- Covers the electronics on a drone's upper deck, and lets a canister and two battery packs in from above.
- Datum: deck surface and craft centre, x forward.
- Canister: 256 mm across, dropped in at the centre into a tube 268 mm across whose top is 88.5 mm up.
- Packs: 80 x 120 mm, upright at x = ±310, pulled out by hand. Beside each are a 22 x 14 mm socket at x = ±296, y = 84, and a thumb latch, 22 mm wide and 26.5 mm high, at x = 323, y = -67 in front and x = -323, y = 67 behind.
- Cables rise to 58 mm within 190 mm of the centre.
- M4 threads in six blocks, at bearings of 30° + 60° steps, 22 mm to each side of the bearing: radius 278 at 90° and 270°, 336 at the others. An antenna mast stands over one pair.
- Sun, showers, rotor wash. 120 a year.

At 120 a year a shell this size does not repay an injection tool, so it is vacuum-formed over a plug from 2 mm sheet and trimmed on a router. ASA stands up to sunlight without paint.

The roof is a flat ten-sided top, 94.5 mm over the deck, with sloping facets round it. That clears the cables and sheds water outward, but at nose and tail into the recesses. The skirt has 3° of draft so that it leaves the plug, and the roof's creases are rounded to 5 mm.

The centre hole is 272 mm, wider than the tube below, so a canister standing in the tube cannot touch the shell. A recess over each bay widens beside the pack, giving fingers room at socket and latch. Its floor is routed out to a 1 mm lip.

The recess floors lie 4 mm over the deck. At 18.5 mm they would leave a gap of 16.5 mm, through which the water from nose and tail would reach the electronics. Their underside, 2 mm over the deck, presses on a strip of soft closed-cell foam, 5 mm wide and 3 mm thick, glued to the deck along the rim of each recess. What runs into a recess leaves through the deck's openings for pack and latch.

By itself, the edge of the centre hole would drip 2 mm outside the tube. A strip of soft closed-cell foam, 6 mm thick, is therefore glued round the outside of the tube, standing 5 mm over its top. The shell's underside, 4 mm over the tube, presses on this strip, so that the hole drips into the tube and stays 272 mm wide for the canister. The strip is glued on after the deck, which can't pass over it, and is renewed whenever the deck comes off.

Twelve 4.5 mm holes sit in six flat ears on the blocks. The mast's foot therefore stands on sheet backed by metal.

CAD program (CadQuery, mm):

```python
"""Canopy. z = 0 is the ground; the deck surface lies at DECK_Z, 675.5 mm up."""

import math
import cadquery as cq

ARMS = (30, 90, 150, 210, 270, 330)  # bearing of each arm from the nose
SIDE_ARMS = (1, 4)
CLEAR = {3: 3.4, 4: 4.5, 5: 5.5, 6: 6.6}
FLOOR_Z, RIM_H = 624, 50
PLATE = 1.5
UPPER_Z = FLOOR_Z + RIM_H
DECK_Z = UPPER_Z + PLATE
SIDE_R, CORNER_R = 284, 342  # outer faces of the root blocks
ROOT_BOLT_Y = 22
ROOT_TOP_X = (-6, -30, -55)
CANOPY_TOP, CANOPY_WALL, CANOPY_DRAFT, CANOPY_EDGE, CANOPY_HOLE = 770, 2, 3, 5, 272
CANOPY_SHAVE, RECESS_LIP = 0.2, 1  # the router takes the first off the skirt's foot and leaves the second in each recess
SKIRT = ((28, 268, 10), (42, 276, 10), (262, 192, 9), (268, 178, 10), (340, 96, 10), (360, 99, 9), (373, 86, 9))
FACETS = ((0, 199, 19.7), (44.5, 186, 23.5), (70, 160, 27))  # bearing, distance of the top edge, slope
RECESS, RECESS_Z = ((268, 74, 9), (282, 98, 9), (300, 100, 9), (352, 66, 9)), 679.5  # the floor squeezes 3 mm foam on the deck to 2 mm
EAR, TRIM_R, CANOPY_SHEET = (24, 56, 5), 4.2, (860, 680)


def polar(bearing, r, t=0):
    """The point r along a bearing and t to its left."""
    a = math.radians(bearing)
    return r * math.cos(a) - t * math.sin(a), r * math.sin(a) + t * math.cos(a)


def outline(corners):
    """A closed wire through (x, y, radius)."""
    wire = cq.Wire.makePolygon([cq.Vector(x, y, 0) for x, y, _ in corners], close=True)
    for x, y, radius in corners:
        corner = min(wire.Vertices(), key=lambda v: math.dist(v.toTuple(), (x, y, 0)))
        wire = wire.fillet2D(radius, [corner])
    return wire


def half_round(corners):
    """Corners above the x axis, and their images below it."""
    return [*corners, *[(x, -y, r) for x, y, r in corners[::-1]]]


def all_round(quarter):
    """The corners of one quarter, from +y to +x, and their three images."""
    right = half_round(quarter)
    return [*right, *[(-x, y, r) for x, y, r in right[::-1]]]


def root_r(k):
    return SIDE_R if k in SIDE_ARMS else CORNER_R


def root_bolts(xs, arms=range(6)):
    return [polar(ARMS[k], root_r(k) + x, y) for k in arms for x in xs for y in (-ROOT_BOLT_Y, ROOT_BOLT_Y)]


def inset(corners, by):
    """The same outline, smaller by this much all round."""
    wire = outline(corners)
    return wire.offset2D(-by)[0] if by else wire


def prism(wire, z, height, taper=0):
    """A wire drawn at z = 0, lifted to z and extruded."""
    return (
        cq.Workplane("XY", origin=(0, 0, z))
        .add(wire.translate(cq.Vector(0, 0, z)))
        .toPending()
        .extrude(height, taper=taper)
    )


def recess_corners(side):
    return [(side * x, y, r) for x, y, r in half_round(RECESS)]


def creases(body):
    """The edges of the roof at which two faces meet at an angle."""
    found = []
    for edge in body.edges().vals():
        middle = edge.positionAt(0.5)
        if middle.z > RECESS_Z + 1:
            faces = edge.ancestors(body.val(), "Face").Faces()
            a, b = faces[0].normalAt(middle), faces[-1].normalAt(middle)
            if math.degrees(a.getAngle(b)) > 1:
                found.append(edge)
    return found


def canopy_body(wall):
    """The solid under the canopy's skin (wall 0) or under its inside: a drafted skirt, a faceted roof, and a recess over each battery bay."""
    body = prism(inset(all_round(SKIRT), wall), DECK_Z, CANOPY_TOP - DECK_Z - wall, CANOPY_DRAFT)
    for bearing, reach, slope in FACETS:
        for a in sorted({bearing % 360, (180 - bearing) % 360, (180 + bearing) % 360, -bearing % 360}):
            normal = cq.Vector(*polar(a, math.sin(math.radians(slope))), math.cos(math.radians(slope)))
            origin = cq.Vector(*polar(a, reach), CANOPY_TOP) - normal * wall
            facet = cq.Plane(origin, xDir=cq.Vector(*polar(a, 0, 1), 0), normal=normal)
            body = body.cut(cq.Workplane(facet).rect(2000, 2000).extrude(200))
    for side in (1, -1):
        body = body.cut(
            prism(inset(recess_corners(side), -wall), RECESS_Z - wall, CANOPY_TOP - RECESS_Z, -CANOPY_DRAFT)
        )
    return body.newObject(creases(body)).fillet(CANOPY_EDGE - wall)


def canopy_trim():
    """The trim line: the foot of the skirt, and an ear on each root block."""
    length, width, radius = EAR
    plan = prism(inset(all_round(SKIRT), CANOPY_SHAVE), 0, 1)
    for k, a in enumerate(ARMS):
        plan = plan.union(
            cq.Workplane("XY")
            .rect(length, width)
            .extrude(1)
            .edges("|Z")
            .fillet(radius)
            .rotate((0, 0, 0), (0, 0, 1), a)
            .translate((*polar(a, root_r(k) - length / 2), 0))
        )
    foot = plan.faces("<Z").val().outerWire()
    return foot.offset2D(TRIM_R)[0].offset2D(-TRIM_R)[0]  # the router's radius in each inside corner


canopy = (
    canopy_body(0)
    .union(cq.Workplane("XY", origin=(0, 0, DECK_Z)).rect(*CANOPY_SHEET).extrude(CANOPY_WALL))
    .intersect(prism(canopy_trim(), DECK_Z - 1, CANOPY_TOP))
    .cut(canopy_body(CANOPY_WALL))
    # its edge rests on the foam round the tube
    .cut(cq.Workplane("XY", origin=(0, 0, CANOPY_TOP)).circle(CANOPY_HOLE / 2).extrude(-20))
)
for side in (1, -1):
    canopy = canopy.cut(prism(inset(recess_corners(side), RECESS_LIP), RECESS_Z, -2 * CANOPY_WALL))
canopy = canopy.cut(
    cq.Workplane("XY", origin=(0, 0, DECK_Z))
    .pushPoints(root_bolts(ROOT_TOP_X[:1]))
    .circle(CLEAR[4] / 2)
    .extrude(CANOPY_WALL)
)

result = canopy
```
